This pinion turns at up to 4,170 rpm on a fixed, greased 2 mm steel pin in a servo and passes on about 0.15 N·m at stall. Taking the bush face it rests on as zero, it carries a wheel 0.8 mm thick at 0 to 0.8 mm, and drives a 44-tooth wheel of module 0.3, tip 13.53 mm, at 1.2 to 2.4 mm, 8.4 mm away. At 2.8 mm the next gear on the pin begins, and so does a 16.55 mm wheel whose axis is 10.5 mm off on the other side; the parts can float upward by up to 0.3 mm. Plan for 30,000 a year.

Twelve teeth follow from the centre distance, and 0.45 module of shift keeps them from being undercut. It also widens the roots to 3.12 mm, which leaves 0.54 mm of steel round the 2.03 mm bore. The tooth force is only 0.15 N·m / 1.8 mm = 83 N.

It is turned from 16MnCr5, reamed, hobbed and case-hardened. The bore is lapped after hardening, and its size leaves room to close slightly when the wheel is pressed on.

The lowest 0.8 mm of teeth are cropped to 3.7 mm and form the spline for the carried wheel, which seats against the step above. At the top the tips fall away by 0.5 mm at 45°. Full tips would reach 2.22 mm from the pin's axis, almost exactly where the big wheel's tips pass, and could touch them when the pinion floats up. A small countersink at that end guides the pin in.

CAD program (FreeCAD, mm):

```python
"""First pinion."""

import math
import FreeCAD as App
import Part
from FreeCAD import Vector


class Gear:
    """Involute spur teeth, 20 degrees. The first tooth is centred on +X."""

    def __init__(self, module, teeth, shift, topping=0.0, backlash=0.02):
        self.module = module
        self.teeth = teeth
        self.shift = shift
        self.topping = topping  # modules turned off the tips, to leave them a land
        self.backlash = backlash  # taken off each tooth's thickness

    @property
    def pitch_d(self):
        return self.module * self.teeth

    @property
    def tip_d(self):
        return self.module * (self.teeth + 2 + 2 * self.shift - 2 * self.topping)

    @property
    def root_d(self):
        return self.module * (self.teeth - 2.5 + 2 * self.shift)


class Stub:
    """A pinion's cropped teeth, which are pressed into its wheel as a spline."""

    def __init__(self, pinion, d, drill_d, lead):
        self.pinion = pinion
        self.d = d
        self.drill_d = drill_d  # of the wheel's socket, before broaching; it clears the pinion's roots
        self.lead = lead


SHIFT = 0.45
TOPPING = 0.06
PINION_1 = Gear(0.3, 12, SHIFT, TOPPING)
EDGE = 0.15  # small broken edges
PIN_BORE = 2.03
DECK = 23
DECK_BUSH_L = 2.2
DECK_BUSH_SEAT = 2
CENTRE_PIN_Z = DECK - DECK_BUSH_SEAT
GEAR_GAP = 0.4
WHEEL_1_W = 0.8
WHEEL_2_W = 1.2
WHEEL_1_Z = CENTRE_PIN_Z + DECK_BUSH_L
WHEEL_2_Z = WHEEL_1_Z + WHEEL_1_W + GEAR_GAP
OUTPUT_Z = WHEEL_2_Z + WHEEL_2_W + GEAR_GAP
PINION_1_L = OUTPUT_Z - WHEEL_1_Z
SPLINE_1 = Stub(PINION_1, 3.7, 3.2, 0.2)
TOOTH_LEAD = 0.2  # the usual bevel; this pinion takes PINION_1_LEAD instead
PINION_1_LEAD = 0.5  # its tips fall away from 0.1 below the top of the 44-tooth wheel, and stay clear of the 16.55 mm wheel's as the pinion floats up


def tooth_face(gear, tip_d=None):
    """The section of a gear with rounded roots; tip_d crops the teeth."""
    angle, step = math.radians(20), 2 * math.pi / gear.teeth
    thickness = gear.module * (math.pi / 2 + 2 * gear.shift * math.tan(angle)) - gear.backlash
    base_r, tip_r, root_r = gear.pitch_d / 2 * math.cos(angle), (tip_d or gear.tip_d) / 2, gear.root_d / 2
    start_r = max(base_r, root_r + 0.2 * gear.module)
    radii = [start_r + (tip_r - start_r) * (k / 4) ** 1.5 for k in range(5)]

    def half_width(r):
        roll = math.acos(min(base_r / r, 1))
        return thickness / gear.pitch_d + math.tan(angle) - angle - math.tan(roll) + roll

    def polar(r, a):
        return Vector(r * math.cos(a), r * math.sin(a), 0)

    def spline(points):
        curve = Part.BSplineCurve()
        curve.interpolate(points)
        return curve.toShape()

    outline = []
    for middle in (k * step for k in range(gear.teeth)):
        rising = [polar(r, middle - half_width(r)) for r in radii]
        falling = [polar(r, middle + half_width(r)) for r in reversed(radii)]
        outline += [
            spline(rising),
            Part.Arc(rising[-1], polar(tip_r, middle), falling[0]).toShape(),
            spline(falling),
            Part.Arc(falling[-1], polar(root_r, middle + step / 2), polar(start_r, middle + step - half_width(start_r))).toShape(),
        ]
    return Part.Face(Part.Wire(outline))


def turned_ring(gear, profile):
    """A ring from (radius, z) points, with its seam in a gap between teeth."""
    points = [Vector(r, 0, z) for r, z in profile]
    ring = Part.Face(Part.makePolygon(points + points[:1])).revolve(Vector(0, 0, 0), Vector(0, 0, 1), 360)
    return ring.rotated(Vector(0, 0, 0), Vector(0, 0, 1), 180 / gear.teeth)


def led_in_teeth(pinion, start, end, lead=TOOTH_LEAD):
    """Teeth from start to end, their tips bevelled at the end."""
    r = pinion.tip_d / 2
    teeth = tooth_face(pinion).translated(Vector(0, 0, start)).extrude(Vector(0, 0, end - start))
    return teeth.cut(turned_ring(pinion, [(r - lead, end), (r + lead, end - 2 * lead), (r + lead, end)]))


def stubbed_teeth(stub, start, step, end, lead=TOOTH_LEAD):
    """A pinion's teeth, cropped from start to the step that its wheel is pressed up to."""
    r, outside = stub.d / 2, stub.pinion.tip_d
    teeth = led_in_teeth(stub.pinion, start, end, lead)
    return teeth.cut(turned_ring(
        stub.pinion,
        [(r - stub.lead, start), (outside, start), (outside, step), (r, step), (r, start + stub.lead)],
    ))


stub = SPLINE_1
stub_l = WHEEL_1_W
length = PINION_1_L
lead = PINION_1_LEAD

pinion = stubbed_teeth(stub, 0, stub_l, length, lead)
pinion = pinion.cut(Part.makeCylinder(PIN_BORE / 2, length))
pinion = pinion.cut(Part.makeCone(PIN_BORE / 2, PIN_BORE / 2 + EDGE, EDGE, Vector(0, 0, length - EDGE)))

result = pinion
Part.show(result)
```
